Between the 10 mm top plate and the 5 mm port plate of a vacuum gripper, 68 mm apart, this piece serves once as the 750 mm long front wall and twice as an inner rib, so 600 are needed a year. Both plates are screwed to it over liquid gasket and must seal along it, and the vacuum of 0.3 bar squeezes a rib with about 4.2 N per millimetre of length. Air ports lie 46 mm to either side of a rib's centre line and 47 mm in from the wall's outer face, where customers also want to fix sensors without drilling.

A constant section that needs fixing slots suits extrusion, and at 450 m a year the die pays. The 6063 profile is 24 × 68 mm and is sawn to 750 mm.

The squeeze is small: beside a slot the two walls are 3 and 2.5 mm thick, so 4.2 N/mm makes 0.8 MPa. The screws set the heavier parts. Top and bottom are 9 mm thick, which gives M5 threads 1.8 diameters. Each edge has four of them, 25 mm from the ends and 233 mm apart, to keep the plates down along the joint.

One long face has two T-slots, 6 mm wide at the mouth and 12 mm behind it, for the sensors. They are closed off from the hollow core, so fittings there do not open the chamber. At 24 mm wide the rail stays well clear of the ports.

The model, in CadQuery:

```python
"""Front rail."""

import math
import cadquery as cq

RAIL = (24, 68)
HEAD_LEFT, HEAD_STEP = -450, 300
RAIL_SCREW_PITCH = 240
RAIL_END = 25
RAIL_SLOTS = 20


def rail_spots(length):
    span = length - 2 * RAIL_END
    gaps = math.ceil(span / RAIL_SCREW_PITCH)
    return [(span * (k / gaps - 0.5), 0) for k in range(gaps + 1)]


def rail_section():
    """Outline and void (y, z) of the extrusion: two T-slots and a fine groove look toward -y."""
    y, z = RAIL[0] / 2, RAIL[1] / 2
    half_slot = [(-y, 3), (2 - y, 3), (2 - y, 6), (6 - y, 6)]
    slots = [[(u, at + v) for u, v in half_slot + [(u, -v) for u, v in half_slot[::-1]]] for at in (RAIL_SLOTS, -RAIL_SLOTS)]
    face = [*slots[0], (-y, 1.5), (1 - y, 0), (-y, -1.5), *slots[1]]
    void = [(y - 3, 9 - z), (y - 3, z - 9), (8.5 - y, z - 9), (8.5 - y, 11), (4 - y, 9), (4 - y, -9), (8.5 - y, -11), (8.5 - y, 9 - z)]
    return [(y, -z), (y, z), (-y, z), *face, (-y, -z)], void


length = HEAD_STEP - HEAD_LEFT
outside, void = rail_section()

profile = (
    cq.Workplane("YZ")
    .polyline(outside).close()
    .polyline(void).close()
    .extrude(length / 2, both=True)
)

# M5 screw holes through the top and bottom walls
result = (
    profile
    .copyWorkplane(cq.Workplane("XY", origin=(0, 0, RAIL[1] / 2)))
    .pushPoints(rail_spots(length))
    .hole(5)
)
```
